Small part, 300 a year: the nut that closes a camera joint's shaft.

Put the origin at the shoulder where the shaft steps from 7.8 down to an M7 x 0.5 thread. A ball bearing ends flush with that shoulder. Its inner ring measures 9.6 outside. Its shield, which begins at 9.8 and lies 0.3 below the bearing's face, and its outer ring must stay free. A light spring pushes the inner ring against your part with 15 N. The nut itself must seat on the shoulder, so that tightening to 0.3 N m doesn't load the balls. The thread has a run-out of 1 next to the shoulder.

A ring magnet of an angle sensor is bonded on top, 3 above the shoulder, and its field must not be disturbed. Up to 1.2 above the shoulder, a fixed bore of 14 surrounds the nut. A wrench comes from above before the magnet goes on.

Next to an angle sensor's magnet the nut can't be ordinary steel. Brass C360 is non-magnetic and takes a fine thread cleanly, and hexagon bar leaves only turning and tapping.

The bar is 11 across flats, 12.7 over the corners, which turns freely in the 14 bore. The upper 1.8 stands clear of that bore for the wrench. The first 0.5 is a collar of 9.8. It presses on shoulder and inner ring and lifts the hexagon clear of the bearing's outer ring.

A relief of 7.2, 1.2 deep, clears the thread's run-out, so the nut really reaches the shoulder. 0.3 N m makes about 210 N; on the ring between 7.2 and 7.8 that is some 30 MPa, easy for brass. The remaining 1.8 of thread gives about three turns on the chamfered shaft. Its height of 3 sets the magnet's seat.

The model, in FreeCAD:

```python
"""Shaft nut."""

import math

import FreeCAD as App
import Part
from FreeCAD import Vector

RACE_IN = 9.2
SHAFT_THREAD = 7
NUT_AF = 11
NUT_L = 3
NUT_RELIEF = (7.2, 1.2)


def polar(r, angle):
    return r * math.cos(math.radians(angle)), r * math.sin(math.radians(angle))


def circle_of(r, count, first=0):
    return [polar(r, first + 360 * k / count) for k in range(count)]


def hexagon(across, z0, z1):
    points = [Vector(x, y, z0) for x, y in circle_of(across / math.sqrt(3), 6)]
    face = Part.Face(Part.makePolygon(points + points[:1]))
    return face.extrude(Vector(0, 0, z1 - z0))


def make_shaft_nut():
    nut = hexagon(NUT_AF, 0.5, NUT_L)
    nut = nut.fuse(Part.makeCylinder((RACE_IN + 0.6) / 2, 0.5))
    nut = nut.cut(Part.makeCylinder(SHAFT_THREAD / 2, NUT_L))
    nut = nut.cut(Part.makeCylinder(NUT_RELIEF[0] / 2, NUT_RELIEF[1]))  # clears the thread's run-out
    return nut.removeSplitter()


result = make_shaft_nut()
Part.show(result)
```
